An air scissors uses two identical blades, 4,000 a year, crossing face to face on an 8 mm journal; the pivot centre and the touching face are the datum. Each must shear elastic cord, about 20 N, held 38 to 48 mm from the pivot and 15 to 25 mm behind the tips. The tips open at least 30 mm, within a tool 45 mm wide. Links drive a 5.02 mm bush in the tail: it sits 15.9 mm beside and 18 mm below the pivot when open, and swings 17.5° towards the middle to shut. Frame posts of 2.7 mm radius stand 12.25 mm either side of the pivot. Springs press the pair together with 90 N through 16 mm washers, which bear 3 mm from the touching faces. A jam can put 8.4 N m on one blade.

Elastic cord gives way before a dull edge, so the blade is O1 at 60 HRC. It is laser-cut with stock on the edge, drilled undersize, hardened, then ground, and both holes are honed to H6: a hole that is only drilled may be too wide to grip the bush.

It is 3 mm thick, which fills the space to the washers. The hub is 17 mm wide; beside the 8 mm hole the jam gives about 72 MPa.

The edge runs 8.5 mm to one side of the pivot and 62.5 mm along. Open, it leans 24.5° and the tips stand 36.4 mm apart. Shut, it still leans 7° and the tips overlap by 1.6 mm, so the edges cross right out to the tips.

A 0.3 mm hollow behind a 0.2 mm land makes the blades touch only where the edges cross and on a flat behind the pivot. All the spring force goes there. A 27° flank thins the blade, and a steep 60° bevel keeps the edge strong. The tail is waisted to clear the post.

CAD program (build123d, mm):

```python
"""Blade, with its edge along y, the pivot centre at the origin and the touching face on z = 0.

Seen from +z, it stands open when turned 24.5° anticlockwise from here.
"""

import math
from build123d import *

LEAD = 0.3  # lead-in chamfers and broken edges
BLADE_T, BLADE_L, BLADE_TIP = 3, 62.5, 1
HUB_R, BACK_R = 8.5, 185
HEEL = 10.5  # where the bevels begin
EDGE_ANGLE, FLANK_ANGLE, FLANK_W = 60, 27, 4
EDGE_LAND, RELIEF_ANGLE, RELIEF_DEPTH = 0.2, 4, 0.3  # the inner face is ground hollow behind this land, so that the blades bear only where their edges cross
RIDE_Y = -7.5  # and on the flat ride behind this line; the relief keeps its grease
TAIL_PIN, EYE_R = (7, -23), 4
WAIST_R = 45  # the tail's hollow side clears the standoff
PIVOT_D = 8
TAIL_BUSH_SPIGOT = 5
RELIEF_X = HUB_R - EDGE_LAND - RELIEF_DEPTH / math.tan(math.radians(RELIEF_ANGLE))  # where the relief has its full depth
FLANK_Z = BLADE_T - FLANK_W * math.tan(math.radians(FLANK_ANGLE))  # where the flank would meet the edge
UP = (Align.CENTER, Align.CENTER, Align.MIN)


def meet(a, to_a, b, to_b):
    """The point at to_a from a and to_b from b, on the right of the way from a to b."""
    way = Vector(b) - Vector(a)
    turn = math.acos((to_a**2 + way.length**2 - to_b**2) / (2 * to_a * way.length))
    return Vector(a) + way.normalized().rotate(Axis.Z, -math.degrees(turn)) * to_a


def blade_outline():
    """A straight edge and a curved back, both tangent to the hub, and a waisted tail."""
    eye, tip = Vector(TAIL_PIN), Vector(HUB_R - BLADE_TIP, BLADE_L)
    back_foot = -meet((0, 0), BACK_R - HUB_R, tip, BACK_R).normalized() * HUB_R
    inward = eye.normalized().rotate(Axis.Z, -math.degrees(math.acos((HUB_R - EYE_R) / eye.length)))
    waist = meet(eye, WAIST_R + EYE_R, (0, 0), WAIST_R + HUB_R)
    waist_top, waist_foot = waist.normalized() * HUB_R, eye + (waist - eye).normalized() * EYE_R
    with BuildSketch() as outline:
        with BuildLine():
            Polyline((HUB_R, 0), (HUB_R, BLADE_L), tip)
            RadiusArc(tip, back_foot, -BACK_R)
            RadiusArc(back_foot, inward * HUB_R, -HUB_R)
            Line(inward * HUB_R, eye + inward * EYE_R)
            ThreePointArc(eye + inward * EYE_R, eye - Vector(0, EYE_R), waist_foot)
            RadiusArc(waist_foot, waist_top, WAIST_R)
            RadiusArc(waist_top, (HUB_R, 0), -HUB_R)
        make_face()
    return outline.sketch


with BuildPart() as blade:
    extrude(blade_outline(), BLADE_T, dir=(0, 0, 1))
    # Both holes, chamfered on both faces; the inner chamfer of the pivot hole reaches past the relief
    for at, d, inner in (((0, 0), PIVOT_D, LEAD + RELIEF_DEPTH), (TAIL_PIN, TAIL_BUSH_SPIGOT, LEAD)):
        with Locations((*at, BLADE_T)):
            CounterSinkHole(d / 2, d / 2 + LEAD, counter_sink_angle=90)
        with Locations(at):
            Cone(d / 2 + inner, d / 2, inner, align=UP, mode=Mode.SUBTRACT)
    # The relief of the inner face, from the ride to the tip
    with BuildSketch(Plane.XZ.offset(-RIDE_Y)):
        Polygon((-2 * HUB_R, 0), (HUB_R - EDGE_LAND, 0), (RELIEF_X, RELIEF_DEPTH), (-2 * HUB_R, RELIEF_DEPTH), align=None)
    extrude(amount=RIDE_Y - BLADE_L, mode=Mode.SUBTRACT)
    # The wide flank and the steep edge bevel, both ground from the heel to the tip
    with BuildSketch(Plane.XZ.offset(-HEEL)):
        Polygon((HUB_R, FLANK_Z), (HUB_R, BLADE_T), (HUB_R - FLANK_W, BLADE_T), align=None)
        Polygon((HUB_R, 0), (HUB_R, BLADE_T), (HUB_R - BLADE_T / math.tan(math.radians(EDGE_ANGLE)), BLADE_T), align=None)
    extrude(amount=-BLADE_L, mode=Mode.SUBTRACT)

result = blade.part
```
